- Seals the joint where dusty air passes from a fixed throat into a removable dust bin.
- Datum: centre of the throat.
- Throat: an oval hole, 38 wide and 19 high, in a flat vertical plate. The plate is 61 wide and reaches 21 below and 15.4 above the centre.
- Bin: an opening of 36 × 16 on the same centre, in a wall that leans back 0.6° toward its foot. On one side this wall ends 23.6 to 23.8 mm from the centre.
- With the bin home, plate and wall are 2.25 mm apart 14 mm above the centre, and 2.54 mm apart 14 mm below it.
- The bin arrives square to the plate and is pushed home by hand, often daily, so the joint must close with little force.
- Suction up to 5,000 Pa; hair and fine dust.
- Yearly need: 100,000.

Because the gap is uneven and the bin closes by hand, the seal should be soft and compress easily. Foam sheet does both, and a ring with no height features is cut on a steel-rule die.

The sheet is 3 mm thick. It is squeezed by 25 % at the top edge and 15 % at the bottom, so it stays in contact all round despite the leaning wall.

The hole is 38 × 19 mm, the full size of the throat, so no foam edge stands in the air to catch hair. The outside is 47 × 28 mm with 3 mm corners. That gives a band 4.5 mm wide on every side and stays inside the plate, with 1.4 mm to spare at the top. On the side where the bin's wall ends, the foam stops only 0.1 mm short of its edge, so a wider band would gain nothing there.

It is glued to the fixed plate, where the bin's wall meets it head-on and doesn't rub along it.

CAD program (CadQuery, mm):

```python
"""Mouth seal, drawn flat round the throat's centre: x is across, y is up, z is the sheet's thickness."""

import cadquery as cq

MOUTH_W = 36
MOUTH_H = 16
FOAM_T = 3


def centred(w, h, r):
    return cq.Sketch().rect(w, h).vertices().fillet(r).reset()


outline = centred(MOUTH_W + 11, MOUTH_H + 12, 3)
opening = centred(MOUTH_W + 2, MOUTH_H + 3, 3)
thick = FOAM_T

result = (
    cq.Workplane("XY")
    .placeSketch(outline)
    .extrude(thick)
    .cut(cq.Workplane("XY").placeSketch(opening).extrude(thick))
)
```
